Needed: 3,000 rims a year for the driven wheels of a 105 kg robotic mower that works on wet, fertilised turf. Measured outward from the hub's mounting face, the rim centres on a 49.8 mm spigot 4 mm long and is held by five M8 bolts on an 86 mm circle, each in a 12 mm steel sleeve that also passes through a hub cap 124 mm across on the rim's outer side; the hub's flange behind it is 108 mm across. A rubber tyre is bonded on from −102 to +20 mm, its bore widening outward from 111.7 to 112.9 mm radius, with a recess of 120 mm radius from +20 to +25 mm, and the wheel of 165 mm radius takes 515 N of weight, 309 N sideways at the ground and 90 Nm of peak torque.

Glass-filled nylon suits a wet, loaded wheel, and one moulding replaces a pressed and welded rim. The mould opens along the axle, so the barrel has about 0.6° of draft on both faces. The outer one matches the tyre's tapered bore, and a lip of 119 mm radius stops the tyre at the outer end.

A 4 mm disc sits on the hub face, with a 50 mm bore for the spigot. Peak torque puts 90 / (0.043 × 5) = 419 N on each sleeve, which presses on the nylon with 419 / (12 × 4) = 9 MPa. The holes are 12.3 mm, so the bolts clamp through the steel sleeves and the plastic doesn't have to hold their preload.

The side force tries to tip the barrel on the disc. Ten triangular ribs, 2.5 mm thick at the disc and thinner inboard for draft, brace the two and reach 45 mm along the barrel. They start at about 62 mm radius, clear of the hub's 54 mm flange.

CAD program (build123d, mm):

```python
"""Wheel rim. z runs outward along the axle from the mower's centre plane; the hub's mounting face is at z = 406."""

from math import radians, tan
from build123d import *

LEFT, RIGHT = SIDES = (-1, 1)
CUT = Mode.SUBTRACT
TYRE_OUT_Y = 432
RIM_R = 113
DISH_Y, WHEEL_PCD, WHEEL_BOLTS = 406, 86, 5


def outline(points, on=Plane.XY, r=0):
    """A closed polygon on a plane. Its corners are rounded by r, or by a point's third value."""
    if sum(p[0] * q[1] - p[1] * q[0] for p, q in zip(points, points[1:] + points[:1])) < 0:
        points = points[::-1]
    with BuildSketch() as sketch:
        with BuildLine():
            Polyline(*[p[:2] for p in points], close=True)
        make_face()
        for radius in {p[2] if len(p) > 2 else r for p in points} - {0}:
            corners = [Vector(p[:2]) for p in points if (p[2] if len(p) > 2 else r) == radius]
            fillet([v for v in sketch.vertices() if any((Vector(v) - c).length < 1e-6 for c in corners)], radius)
    return on * sketch.face()


def slab(points, low, high, on=Plane.XY, r=0, taper=0):
    """A polygon extruded from low to high along its plane's normal; taper narrows it on the way."""
    base = on.offset(low)
    if high < low:
        base, points = Plane(base.origin, base.x_dir, -base.z_dir), [side_of(p, LEFT) for p in points]
    with BuildPart() as part:
        extrude(outline(points, base, r), amount=abs(high - low), taper=taper)
    return part.part


def oblong(x0, x1, y0, y1):
    return [(x0, y0), (x1, y0), (x1, y1), (x0, y1)]


def turned(profile, r=0):
    """A profile of radius and height, revolved about z."""
    with BuildPart() as part:
        revolve(outline(profile, Plane.XZ, r), Axis.Z)
    return part.part


def rod(d, z0, z1, bore=0):
    return turned(oblong(bore / 2, d / 2, z0, z1))


def side_of(point, side):
    return (point[0], side * point[1], *point[2:])


def drill(places, d, depth=20, clear=1):
    """Holes into the active part, down the z of each place."""
    with Locations(*places):
        add(rod(d, -depth, clear), mode=CUT)


def ring(radius, count, start=0, z=0):
    """Places on a bolt circle, each turned with its radius."""
    return [Rot(0, 0, start + 360 / count * k) * Pos(radius, 0, z) for k in range(count)]


RIM_IN_Y = 304


def seat_r(y):
    """Radius of the rim's barrel, which narrows inboard by its draft."""
    return RIM_R - (TYRE_OUT_Y - y) * tan(radians(0.6))


y1, t = TYRE_OUT_Y, 4
with BuildPart() as part:
    add(turned([(25, DISH_Y), (93, DISH_Y, 12), (108.3, y1 - 8.7, 0.8), (seat_r(RIM_IN_Y) - 2, RIM_IN_Y), (seat_r(RIM_IN_Y), RIM_IN_Y),
                (seat_r(y1 - 6), y1 - 6), (119, y1 - 6), (118.92, y1 - 2, 1.5),
                (111, y1 - 2, 4), (91.5, DISH_Y + t, 8), (25, DISH_Y + t)]))
    with Locations(*ring(0, 2 * WHEEL_BOLTS, 90)):
        add(slab(oblong(60, 110.6, -1.45, 1.45), y1 - 6, DISH_Y - 45,
                 taper=0.55) & turned([(60, DISH_Y + 2), (92, DISH_Y + 2), (109.5, y1 - 6), (111, y1 - 7), (111, DISH_Y - 45), (105, DISH_Y - 45)]))
    drill(ring(WHEEL_PCD / 2, WHEEL_BOLTS, 90, DISH_Y + t), 12.3, t + 1)

result = part.part
```
